A camera mast turns on a thin ball bearing, 45 × 58 × 7 mm, and this fixed piece is the shoulder under the bearing's outer ring. All diameters share the pan axis. The outer ring spans 50 to 58 mm; the inner ring, up to 49.5 mm, turns and mustn't be touched. A 48.5 mm disc turns with it, level with this piece. Above lies the bearing's housing, a 64 mm band with four 6.4 mm pillars on a 65 mm circle, at 0, 90, 180 and 270°. Below stand four M3 standoffs, 5.5 mm across flats, at the same places, and M3 screws pass down through the whole stack. A 20 N push on the camera, 300 mm higher, tries to tip the mast. Dust is normal. Twenty are needed a year.

The piece has to be flat, support one bearing ring and stay clear of the other. A washer-like ring cut by laser from 1.9 mm 5052-H32 and painted does that without any turning.

The 55 mm bore is the size that matters. It leaves a 1.5 mm wide land under the 58 mm outer ring, and stays 2.75 mm away from the inner ring and 3.25 mm from the turning disc, so a small error in centring does no harm.

Four 3.4 mm holes on the 65 mm circle take the screws. The outside is 73 mm, which covers the pillars and leaves 2.3 mm of metal beyond each hole.

The push makes 20 × 300 = 6,000 N mm, or about 92 N on a screw across the 65 mm circle. The standoffs' sides stand less than 1 mm outside the bearing's land, so the sheet beside them sees little bending.

CAD program (OpenSCAD, mm):

```openscad
// Pan base ring. The shoulder under the bearing's outer ring.

$fn = 96;

sheet = 1.9;
m3_clear = 3.4;
pan_d = 73;
pan_pcd = 65;
pan_posts = [[pan_pcd / 2, 0], [0, pan_pcd / 2], [-pan_pcd / 2, 0], [0, -pan_pcd / 2]];
outer_land_d = 55;

module ring() {
    linear_extrude(sheet)
        difference() {
            circle(d = pan_d);
            circle(d = outer_land_d);
            for (p = pan_posts)
                translate(p) circle(d = m3_clear);
        }
}

ring();
```
